The drone's landing leg has a carbon tube as its strut, 15 mm outside and 13 mm bore. The leg's head is glued into the tube's top with a plug 30 mm long. In a hard landing one foot takes 25 N, 77 mm ahead of the strut or behind it, and the plug then tries to split the tube's end. I want a piece round the outside that prevents this.

Take the tube's end as zero. The head's foot starts there, and the corners of its square shank stand about 8 mm from the axis, so nothing may stand above zero. Below it the tube is bare for more than 90 mm. The piece slides on from the tube's end before the head goes in. It is in plain view, outdoors. Two legs an aircraft make 2,000 a year.

The foot's load bends the joint by 25 N x 77 mm = 1.9 N·m. The plug turns that into sideways pressure at the tube's mouth, where the fibres can part. A closed ring carries it as hoop tension.

PA6-GF30 is stiff enough to share that load with the tube and can be moulded at under 2 g. The ring is 15 mm long, so it covers the upper half of the plug, where the pressure is highest. It is 18 mm across at the top.

The mould parts at the top face. Bore and outside lean the same way by 0.6°, which keeps the wall even at about 1.3 mm. The bore is 15.1 mm at the lower end and 15.4 at the top, and glue fills the difference. A 0.5 mm chamfer finishes the lower edge.

The model, in FreeCAD:

```python
"""Strut sleeve. It keeps the tube's end from splitting over the plug.

z = 0 is the sleeve's lower end, and the tube's end is at z = 15. SLEEVE_FROM and SLEEVE_TO are heights along the strut, and give only the length here.
"""

import math
import FreeCAD as App
import Part
from FreeCAD import Vector

GLUE = 0.1  # added to the tube's diameter, for the glue
DRAFT = 1.0
LEAST_DRAFT = 0.6
STRUT_D = 15.0
SLEEVE_D = 18.0
SLEEVE_FROM = 105.0
SLEEVE_TO = 120.0


def lean(height, draft=DRAFT):
    """How far a drafted wall leans over that height."""
    return abs(height) * math.tan(math.radians(draft))


def boss(x, y, z, diameter, draft=DRAFT):
    """A drafted round boss or core pin, full size at the first z."""
    rise = z[1] - z[0]
    return Part.makeCone(diameter / 2, diameter / 2 - math.copysign(lean(rise, abs(draft)), draft), abs(rise), Vector(x, y, z[0]), Vector(0, 0, rise))


length = SLEEVE_TO - SLEEVE_FROM
ferrule = boss(0, 0, (length, 0), SLEEVE_D, LEAST_DRAFT)
ferrule = ferrule.makeChamfer(0.5, [e for e in ferrule.Edges if abs(e.CenterOfMass.z) < 0.01])
ferrule = ferrule.cut(boss(0, 0, (0, length), STRUT_D + GLUE, -LEAST_DRAFT))

result = ferrule
Part.show(result)
```
